The air slide that moves our wafer-mapping sensor has a small proximity switch at each end. I need the piece that goes between the switch and the cylinder's end block; 300 a year.

Use the block's outer end face and its flat side as datums. The block is 45 mm long. Its side has three M3 threads in a line, 10, 21 and 36 mm from the end face. The outermost also holds an air-tube clip and the innermost holds the switch.

The switch is 8 mm wide and reaches from 30 to 58 mm, past the block. A steel flag passes there with its outer face 1 mm proud of the block's side. The switch needs about 1 mm of air to the flag; its nominal range is 2.5 mm. Load is only the tube's light pull.

The plate's thickness does the work. The flag stands 1 mm proud of the block, so a 2 mm plate under the switch leaves the wanted 1 mm gap. Sheet comes in that thickness, and no face has to be machined.

It is a flat strip of 5052-H32, 42 × 10 mm, laser-cut with 1 mm corner radii. It starts 2 mm in from the block's end face and stops at 44 mm, so it does not reach into the flag's path. The 10 mm width backs the switch's full 8 mm width.

Three 3.4 mm holes match the threads at 10, 21 and 36 mm. The middle screw holds the plate alone, so it stays put when the switch or the tube clip is taken off. The piece is symmetrical about its length and fits both ends of the slide.

The part in FreeCAD (millimetres):

```python
"""Switch plate."""

import FreeCAD as App
import Part
from FreeCAD import Vector

SWITCH_SCREWS = (10, 21, 36)
THREADS = {2: (0.4, 2.4, 4.3), 3: (0.5, 3.4, 6.2), 4: (0.7, 4.5, 7.5), 5: (0.8, 5.5, 9.5), 6: (1.0, 6.6, 11), 8: (1.25, 9, 15)}


def above(points, z):
    """Places on a face that looks up; a place's z axis points out of the work."""
    return [App.Placement(Vector(x, y, z), App.Rotation()) for x, y in points]


def rounded(x0, x1, y0, y1, r, z0, z1):
    box = Part.makeBox(x1 - x0, y1 - y0, z1 - z0, Vector(x0, y0, z0))
    upright = [e for e in box.Edges if e.BoundBox.ZLength > (z1 - z0) / 2]
    return box.makeFillet(r, upright)


def drill(shape, places, d, depth):
    hole = Part.makeCylinder(d / 2, depth, Vector(0, 0, -depth))
    return shape.cut([hole.transformed(place.toMatrix()) for place in places])


def clear(shape, places, m, depth):
    return drill(shape, places, THREADS[m][1], depth)


part = rounded(2, 44, -5, 5, 1, 0, 2)
part = clear(part, above([(x, 0) for x in SWITCH_SCREWS], 2), 3, 2)

result = part
Part.show(result)
```
